- A fan module is lifted from its bay by two fingers; this piece is what they hold. It also ties the module's two face shells together.
- Datum: fan axis at mid-thickness; y toward the hand, z along the air flow.
- Fan's edge: y 46. Shells' inner faces: z ±21.5. Their back rims: inner face y 52, between x ±48.
- Windows in the shells: x ±22.5 to ±35.5, y 48.7 to 52.8. Ledges end at y 50, with catch faces at z ±22.6.
- Thumb latch: x -50 to -30, z ±9, y 48.7 to 63. It swings toward +x and must be stopped after 4.5 to 5 mm at its tip.
- Loads: shells pushed apart with 25 N; lift about 10 N.
- Nothing above y 77.
- V-0; 100,000 needed yearly.

Lift and tie are both light loads, so a 1.5 mm moulding in PC-ABS V-0 carries them, and a straight-pull tool makes it.

The grip is a hollow block 51 mm wide and 25 mm deep, with its top at y 63 and three ribs inside. Beside it a well is sunk to y 47.8, so a finger gets 15 mm of grip height without a tall handle. On the latch side the well's floor is cut away, and the block's flank stops the thumb pad after about 4.7 mm.

A flange lies behind the shells' rims with 0.1 mm of play, so the lift goes into the rims and not into the hooks.

Four hooks overlap their ledges by 0.5 mm. Each is free over 9.6 mm, so snapping in strains it by 1.5 × 1.5 × 0.5 / 9.6² = 1.2%, once. Cut-outs round the hooks leave them free along the pull.

The model, in CadQuery:

```python
"""Grip cover. Closes the far side: a hollow grip between two finger wells, and four hooks that tie the shells together."""

import cadquery as cq

DRAFT = 0.6
WIDTH = 100
HEIGHT = 48
SIDE, MID = WIDTH / 2, HEIGHT / 2
PLATE = 2.5
SLOT_X = (22.5, 35.5)
LEDGE = 1.4
SLOT_LEDGE = 50
COVER_Y, FLANGE_Y, COVER_T, WELL = 46.3, 50.4, 1.5, 13
COVER_END, GRIP_X, GRIP_TOP, GRIP_RIBS = 47.8, 25.5, 63, (-12, 0, 12)


def inward(y):
    """Workplane at height y that faces -y, with local axes x, z."""
    return cq.Workplane("XZ", origin=(0, y, 0))


def outward(y):
    """Workplane at height y that faces +y, with local axes z, x."""
    return cq.Workplane("ZX", origin=(0, y, 0))


top, catch = FLANGE_Y + COVER_T, MID - LEDGE
hook = [(FLANGE_Y, WELL), (top, WELL), (top, MID - 0.1), (SLOT_LEDGE + 0.1, MID - 0.1), (SLOT_LEDGE - 0.5, catch + 0.3), (SLOT_LEDGE - 0.5, catch), (FLANGE_Y, catch)]

flange = outward(FLANGE_Y).rect(2 * (MID - PLATE - 0.3), 2 * COVER_END).extrude(COVER_T)
well = inward(FLANGE_Y).rect(2 * COVER_END, 2 * WELL).extrude(FLANGE_Y - COVER_Y, taper=2)
well_inside = inward(top).rect(2 * SIDE, 2 * (WELL - COVER_T)).extrude(top - COVER_Y - COVER_T, taper=2)
part = flange.union(well).cut(well_inside)

# The left well's floor is the latch's own
left_floor = (
    outward(COVER_Y)
    .center(0, -(SIDE + GRIP_X) / 2)
    .rect(2 * (WELL - COVER_T - 0.2), SIDE - GRIP_X)
    .extrude(top - COVER_Y)
)
part = part.cut(left_floor)

grip = (
    outward(COVER_Y + COVER_T)
    .rect(2 * (WELL - 0.5), 2 * GRIP_X)
    .extrude(GRIP_TOP - COVER_Y - COVER_T, taper=1)
)
part = part.union(grip).faces(">Y").edges().fillet(1.5)
grip_inside = (
    outward(COVER_Y)
    .rect(2 * (WELL - 2), 2 * (GRIP_X - COVER_T))
    .extrude(GRIP_TOP - COVER_T - COVER_Y, taper=1)
)
part = part.cut(grip_inside)

ribs = (
    inward(GRIP_TOP - 1)
    .pushPoints([(x, 0) for x in GRIP_RIBS])
    .rect(1.3, 2 * (WELL - COVER_T))
    .extrude(GRIP_TOP - 1 - FLANGE_Y, taper=DRAFT)
)
part = part.union(ribs)

slots = (
    inward(top)
    .rect(SLOT_X[0] + SLOT_X[1], WELL + MID, forConstruction=True)
    .vertices()
    .rect(SLOT_X[1] - SLOT_X[0] + 1.4, MID - WELL)
    .extrude(COVER_T)
)
hooks = (
    cq.Workplane("YZ", origin=(SLOT_X[0] + 0.6, 0, 0))
    .polyline(hook)
    .close()
    .extrude(SLOT_X[1] - SLOT_X[0] - 1.2)
    .mirror("XY", union=True)
    .mirror("YZ", union=True)
)

result = part.cut(slots).union(hooks)
```
